Link between the elbow and the wrist of a robot arm. Distances run along its axis, from the floor of the elbow's socket.
- Elbow: a socket of 87.5 mm bore, 25 mm deep. A 5 mm dowel enters radially at 16 mm.
- Wrist: a plug 82.5 mm in diameter and 25 mm long goes inside. Its rim, 88 mm across, stops at 438 mm. A 5 mm dowel enters at 422 mm, on the same side as the first.
- Both laps are bonded, with a glue gap of 0.05 mm on the radius. The dowels set the angle.
- Load at the socket's mouth with the arm level: 105 N m bending, 19 N m twist and 190 N down. Starting a lift adds a quarter.
- A 4.5 mm cable and a 4 mm air tube pass inside.
- Low mass matters, since other joints lift it. Wiped daily. 25 a year.

Bending and twist together suit a closed round section, so I start from drawn aluminium tube, 88 mm outside with a 3 mm wall, which is also flush with the plug's rim. It is sawn to 438 mm, and only the ends are machined.

Drawn tube is not round enough for a glue gap of 0.05 mm. The elbow end is therefore turned to 87.4 mm over 25.3 mm, and the wrist end bored to 82.6 mm over 26 mm. Each cut takes 0.3 mm from the wall and leaves 2.7 mm.

The turned end is the weakest section. Its modulus is about 14,760 mm³, so 105,000 / 14,760 = 7 MPa, or 9 MPa when a lift starts. Strength would allow a thinner wall, but the 3 mm leaves metal for both seats and a bearing length for the dowels.

Both dowel holes are reamed in one jig, so elbow and wrist line up.

CAD program (build123d, mm):

```python
"""Forearm tube."""

import math
from types import SimpleNamespace as Sizes
from build123d import *

ARM_X, ROOF_Z = 588, 734
SHOULDER_Z = 143
UPPER_ARM = 595
FOREARM = 572
ELBOW_OFFSET = 167
UPPER_ARM_ANGLE, WRIST_ANGLE = 60, 55  # of the upper arm and of axis 5, above level
JOINT_GAP = 1  # between a housing and the link that its output carries
TIGHT = 0.01
LARGE = Sizes(
    name="Large", r=74.5, end_r=70.5, end=-90, top=71, wall=5, blend=4, neck=93, neck_r=69, neck_room_r=64, neck_way_r=54,
    spigot_r=59, socket=14, band=13.5, radial_m=5, radial_l=20, radial_n=12,
    lid_h=23, lid_edge=5, lid_wall=7, lid_spigot=5, lid_m=4, lid_l=20, lid_screw_r=65, lobe_r=6.5, cord=1.5, groove_r=69,
    seat=-76, seat_t=11, recess_r=68.4, pilot_r=59.5, case_m=4, case_l=16, case_screw_r=63.5, case_n=16, case_flange=5, retainer_t=8, case_sunk=4,
    roller=(70, 100, 13), nip=0.03, seal=(80, 90, 5), clamp_t=7, hollow_r=28, floor_t=23,
    ratio=120, spline_r=55, spline_t=14, teeth_r=40.6, cup=24, boss_r=26, boss_t=7, nose_r=13, boss_m=8, boss_l=30, boss_screw_r=20,
    spline_m=5, spline_l=35, spline_screw_r=50, spline_n=12, plate_t=5, plate_lip=2, motor_pilot=3, washer_t=3,
    ball=(30, 42, 7), shaft_r=14, flat=1, shaft_bore_r=11, tube_r=10, tube_bore_r=8.5, v_ring_h=6,
    steady=(20, 32, 7), ring_seat_r=9.5, hub_h=10,
    stator_r=42.5, gap_r=31.5, rotor_r=25.5, stack=38, turns=5.5, stack_z=-8.5, motor_wall=3, rear_z=36, rear_t=10,
    brake_h=18, brake_flange=4, hub_r=20, post_m=4, post_r=35, post_h=25, lead_d=7, ring_r=(19, 21, 28), board_r=56,
    loop_r=26, socket_r=44, riser_r=64, rim_flat=51, motor_socket=(30, 20, 8), motor_at=(34, -12), phase_pitch=6, phase_hole=2.7, release=(34, 4, 6),
    bus_d=6, lanes=((-4, 2), (4.5, -3.7)), speed=120, rated=178, peak=459, motor_nm=3.9, brake_nm=5, gear_size=32, phase_amps=30)
SMALL = Sizes(
    name="Small", r=45, end_r=44.5, end=-56, top=44, wall=4, blend=3, neck=58, neck_r=42.5, neck_room_r=36, neck_way_r=32,
    spigot_r=36, socket=9.5, band=9, radial_m=3, radial_l=12, radial_n=8,
    lid_h=16, lid_edge=3, lid_wall=5, lid_spigot=4, lid_m=3, lid_l=16, lid_screw_r=38, lobe_r=4.5, cord=1, groove_r=41.5,
    seat=-46, seat_t=9, recess_r=42.5, pilot_r=36.2, case_m=3, case_l=12, case_screw_r=39.2, case_n=8, case_flange=3, retainer_t=3, case_sunk=0,
    roller=(40, 65, 10), nip=0.02, seal=(45, 55, 4), clamp_t=2.5, hollow_r=16, floor_t=13,
    ratio=100, spline_r=35, spline_t=7.5, teeth_r=25.4, cup=21.5, boss_r=16, boss_t=4.5, nose_r=8, boss_m=5, boss_l=16, boss_screw_r=12,
    spline_m=3, spline_l=20, spline_screw_r=31, spline_n=12, plate_t=3, plate_lip=1, motor_pilot=2.5, washer_t=2,
    ball=(17, 26, 5), shaft_r=8, flat=0.5, shaft_bore_r=6.5, tube_r=6, tube_bore_r=5, v_ring_h=4.5,
    steady=(12, 18, 4), ring_seat_r=5.75, hub_h=6,
    stator_r=25, gap_r=17.5, rotor_r=13, stack=14, turns=3, stack_z=1.5, motor_wall=2.5, rear_z=19, rear_t=7,
    brake_h=11, brake_flange=2, hub_r=11, post_m=3, post_r=21, post_h=18, lead_d=4, ring_r=(12, 13.5, 17), board_r=32.5,
    loop_r=14.5, socket_r=23.5, riser_r=37.5, rim_flat=29.5, motor_socket=(20, 13, 5.5), motor_at=(19, -6.5), phase_pitch=3.5, phase_hole=1.9, release=(23, 3, 4.4),
    bus_d=4.5, lanes=((-1.5, 2), (1.5, -2.3)), speed=180, rated=31, peak=82, motor_nm=0.42, brake_nm=0.6, gear_size=20, phase_amps=15)
BOARD_T = 1.6
READER_T = 2
ENCODER_T = 3
ENCODER_GAP = 0.5
BAND_T = 0.5
CLOCKING = 5  # one screw of a ring stands so many degrees off its pitch, and the joint goes together one way only
for j in (LARGE, SMALL):
    j.face = j.end - JOINT_GAP  # where the driven link begins
    j.roller_z = j.seat - j.case_flange
    j.boss_z = j.roller_z + j.roller[2] + j.clamp_t
    j.floor_z, j.nose_z = (j.roller_z + j.roller[2] - depth for depth in (j.floor_t, 5))
    j.spline_z = j.boss_z + j.cup
    j.plate_z = j.spline_z + j.spline_t
    j.motor_z = j.plate_z + j.plate_t
    j.ball_z = j.plate_z + j.plate_lip
    j.brake_z = j.rear_z + j.rear_t
    j.board_z = j.brake_z + j.brake_flange + j.post_h
    j.ring_z = j.board_z - READER_T - ENCODER_GAP - ENCODER_T
    j.steady_z = j.ring_z - 0.3 - j.steady[2]
    j.case_entered = j.case_l - j.case_flange - j.retainer_t + j.case_sunk
    j.slot = j.bus_d + 0.5
    j.board_top = j.board_z + BOARD_T
    j.brake_r = j.stator_r + j.motor_wall - 1.5
    j.aside = math.sqrt(j.riser_r ** 2 - j.socket_r ** 2)  # from the neck the bus cable rises between board and wall, so far beside its socket's radius
    j.lid_bore_r = j.groove_r + 0.8 * j.cord
    j.band_r = j.neck_r - BAND_T
    j.offset = j.neck - j.face  # from one housing's axis crossing to the next
FOREARM_R, FOREARM_WALL, FOREARM_LAP = 44, 3, 25
FOREARM_SEAT_R = 43.7
FOREARM_BORE_R = 41.3
LAP_PIN, LAP_PIN_AT = (5, 10), 16  # the dowel of each bonded lap, and how far it stands from the tube's end
ELBOW_END = 98
FOOT_H = SHOULDER_Z + LARGE.face
SINK = 0.2  # countersunk heads lie this far under the face
DOWN = (Align.CENTER, Align.CENTER, Align.MAX)
X, Y, Z = Vector(1, 0, 0), Vector(0, 1, 0), Vector(0, 0, 1)


def outline(*points, on=Plane.XZ):
    """A closed sketch through (u, v) corners. A third number breaks the corner: + a chamfer, - a radius."""
    spots, corners, edges = [Vector(p[0], p[1]) for p in points], [], []
    for k, point in enumerate(points):
        size, here = point[2] if len(point) > 2 else 0, spots[k]
        back, ahead = (spots[k - 1] - here).normalized(), (spots[(k + 1) % len(spots)] - here).normalized()
        half = math.radians(back.get_angle(ahead)) / 2
        leg = size if size >= 0 else -size / math.tan(half)
        crown = here + (back + ahead).normalized() * (-size / math.sin(half) + size) if size < 0 else None
        corners.append((here + back * leg, crown, here + ahead * leg))
    for (start, crown, end), following in zip(corners, corners[1:] + corners[:1]):
        if (end - start).length > 1e-6:
            edges.append(Edge.make_three_point_arc(start, crown, end) if crown is not None else Edge.make_line(start, end))
        if (following[0] - end).length > 1e-6:
            edges.append(Edge.make_line(end, following[0]))
    return Face(Wire(edges)).moved(on.location)


def seat(point, out, across=None):
    """A place on a face, with z pointing out of it."""
    return Plane(tuple(point), x_dir=across, z_dir=out).location


def clocked(count):
    return [Rot(0, 0, (k + 0.5) * 360 / count + CLOCKING * (k == 0)) for k in range(count)]


def radial(j, radius, z):
    """The places of a socket's radial screws."""
    return [turn * Pos(radius, 0, z) * Rot(0, 90, 0) for turn in clocked(j.radial_n)]


def on(frames, places):
    return [frame * place for frame in frames for place in places]


def drill(places, d, depth):
    with Locations(*places):
        Cylinder(d / 2, depth, align=DOWN, mode=Mode.SUBTRACT)


def neck_of(j):
    return seat((j.neck, 0, 0), X, Z)


def lap_pin(radius, z, side=-1):
    """The outer end of the dowel that clocks a bonded lap and backs up its glue; it stands on the arm's far side."""
    return seat((side * radius, 0, z), side * X)


def pin_hole(places, over=0):
    drill(on(places, [Pos(0, 0, over)]), LAP_PIN[0] - 2 * TIGHT, LAP_PIN[1] + over)


FOREARM_X = ELBOW_END - FOREARM_LAP
PLUG_RIM = 3
FOREARM_L = FOREARM - SMALL.neck - PLUG_RIM - FOREARM_X
ELBOW_Y = -ELBOW_OFFSET - LARGE.face  # the socket's mouth, from the forearm's axis
ELBOW_MOUTH = seat((0, ELBOW_Y, 0), -Y, X)
ARM_BASE = Pos(ARM_X, 0, ROOF_Z)


def slant(angle):
    return X.rotate(Axis.Y, -angle)


H1 = ARM_BASE * seat((0, 0, SHOULDER_Z), Z, -Y)  # the six housings
H2 = seat(H1.position - Y * LARGE.offset, -Y, slant(UPPER_ARM_ANGLE))
H3 = seat(H2.position + slant(UPPER_ARM_ANGLE) * UPPER_ARM, -Y, -slant(UPPER_ARM_ANGLE))
ELBOW = Pos(H3.position + Y * ELBOW_OFFSET)
H4 = seat(ELBOW.position + X * FOREARM, Y, -X)
H5 = seat(H4.position - Y * SMALL.offset, -slant(WRIST_ANGLE), Y)
H6 = seat(H5.position + slant(WRIST_ANGLE) * SMALL.offset, -slant(WRIST_ANGLE - 90), -slant(WRIST_ANGLE))
TOOL = H6 * Pos(0, 0, SMALL.face)
LARGE.at, SMALL.at = [H1, H2, H3], [H4, H5, H6]
LARGE.mouths = [ARM_BASE * Pos(0, 0, FOOT_H), H1 * neck_of(LARGE), ELBOW * ELBOW_MOUTH, H2 * neck_of(LARGE), H3 * neck_of(LARGE)]
SMALL.mouths = [H5 * neck_of(SMALL), H6 * neck_of(SMALL), TOOL, H4 * neck_of(SMALL)]
for j in (LARGE, SMALL):
    j.out = [mouth * Pos(0, 0, -j.face) for mouth in j.mouths[:3]]
    j.socket_screws = on(j.mouths, radial(j, j.band_r - SINK, -j.band / 2))
    j.balls = on(j.at, [Pos(0, 0, j.ball_z), Pos(0, 0, j.rear_z)])
    j.steadies = on(j.at, [Pos(0, 0, j.steady_z)])
    j.board_l = 2 * j.post_m
    j.stud = j.brake_flange + min(j.rear_t - 0.5, 2 * j.post_m)

inside, turned, bored = FOREARM_R - FOREARM_WALL, FOREARM_LAP + 0.3, FOREARM_L - FOREARM_LAP - 1
with BuildPart() as tube:
    revolve(outline((inside, 0), (FOREARM_SEAT_R, 0, 0.8), (FOREARM_SEAT_R, turned), (FOREARM_R, turned), (FOREARM_R, FOREARM_L),
                    (FOREARM_BORE_R, FOREARM_L, 0.5), (FOREARM_BORE_R, bored), (inside, bored)), Axis.Z)
    pin_hole([lap_pin(FOREARM_R, z) for z in (LAP_PIN_AT, FOREARM_L - LAP_PIN_AT)])

result = tube.part
```
